- The left hand of a small humanoid robot that crawls on its fists. It doesn't grasp.
- Datum: the wrist, on the forearm's centreline; z down is negative.
- Forearm: two parallel plates, one in front and one behind, 1.2 mm thick and 16 mm wide, 21.6 mm apart inside. They end at z = -8. Each has a 2.4 mm hole at z = -4, on its middle, for a tapping screw 2.2 × 6.5 with a head 4.2 mm wide and 1.8 mm high.
- The palm faces the body, and the thumb lies in front.
- Crawling presses it on the floor with 7.4 N. In other work it holds up 0.1 kg.
- It sits at the end of a 260 mm arm, so its mass costs shoulder torque.
- It should read as a closed hand from across a room.
- Two a year.

Rounded fingers, a thumb and a hollow wrist in one piece suit nylon powder printing, and PA12 stands knocks on the floor.

Four fingers, each 8 mm wide on an 8.8 mm pitch, leave grooves that show at a distance. They end at slightly different heights and merge into a solid palm, which backs whichever finger takes the 7.4 N first.

The forearm's plates slide into two slots in the cuff. The outer wall, 2.5 mm thick, has a 4.6 mm hole at each side. The screw's head goes through it, clamps the metal plate itself and ends 1 mm below the surface. The thread then cuts into a 1.7 mm pilot hole in the core.

A pocket of 12 × 6 mm, 22 mm deep from the wrist, takes out weight. It can be seen only from above, through the gap between the forearm's plates.

The part in CadQuery (millimetres):

```python
"""Left fist."""

import cadquery as cq

T = 1.2
PILOT = 1.7
SIDE = 10.5
CUFF = 8
CUFF_HALF = 14.8
FOREARM_W = 16
FOREARM_HALF = SIDE + 0.3
BOTH = (1, -1)


def drill(d, depth, s, y):
    """A hole along Y into side s of the cuff, from the height y."""
    return cq.Workplane("XZ", origin=(0, s * y, -CUFF / 2)).circle(d / 2).extrude(s * depth)


def outline(corners, r):
    """A polygon; r rounds all its corners."""
    return cq.Sketch().polygon([*corners, corners[0]]).vertices().fillet(r).reset()


def plate(xs, ys, r):
    """A rectangle between two values on each axis."""
    (x0, x1), (y0, y1) = xs, ys
    return outline([(x0, y0), (x1, y0), (x1, y1), (x0, y1)], r)


def rounded_bar(corners, y, width):
    """A finger: an outline in x and z, with all edges rounded."""
    return (
        cq.Workplane("XZ", origin=(0, y + width / 2, 0))
        .placeSketch(outline(corners, 3.2))
        .extrude(width)
        .faces("|Y")
        .edges()
        .fillet(2.4)
    )


rows = [(-3, -9.5, 9.5, 14.5), (-10, -12, 13.5, 15.6), (-18, -12, 17, 16.4), (-27, -6, 13, 15)]       # z, palm, back, half width
finger = [(17.5, -17), (11, -33), (-2, -35), (-11.5, -30), (-9, -19), (4, -14)]
thumb = [(-3, -8), (-11, -8.5), (-18.5, -24), (-15, -31), (-8.5, -27.5), (-6, -21), (6, -19), (5, -12)]

sections = [
    plate((palm, back), (-half, half), 5).faces().val().outerWire().moved(cq.Location((0, 0, z)))
    for z, palm, back, half in rows
]
fist = cq.Workplane(obj=cq.Solid.makeLoft(sections))
fist = fist.union(
    cq.Workplane("XY")
    .placeSketch(plate((-10.2, 10.2), (-CUFF_HALF, CUFF_HALF), 3))
    .extrude(-CUFF + 1)
)
for y, drop in ((-13.2, 0), (-4.4, 1), (4.4, 0.4), (13.2, -1.5)):
    fist = fist.union(rounded_bar([(x, z - drop) for x, z in finger], y, 8))
fist = fist.union(rounded_bar(thumb, -16, 9))

for s in BOTH:                       # the forearm's plates reach into the cuff
    slot = (
        cq.Workplane("XY", origin=(0, s * (FOREARM_HALF + (T + 0.3) / 2), 0))
        .rect(FOREARM_W + 0.4, T + 0.3)
        .extrude(-CUFF - 0.3)
    )
    fist = (
        fist.cut(slot)
        .cut(drill(PILOT, 11, s, CUFF_HALF))
        .cut(drill(4.6, CUFF_HALF - FOREARM_HALF + 3, s, CUFF_HALF + 3))
    )

# lightening
fist = fist.cut(cq.Workplane("XY").placeSketch(plate((-6, 6), (-3, 3), 2)).extrude(-22))

result = fist
```
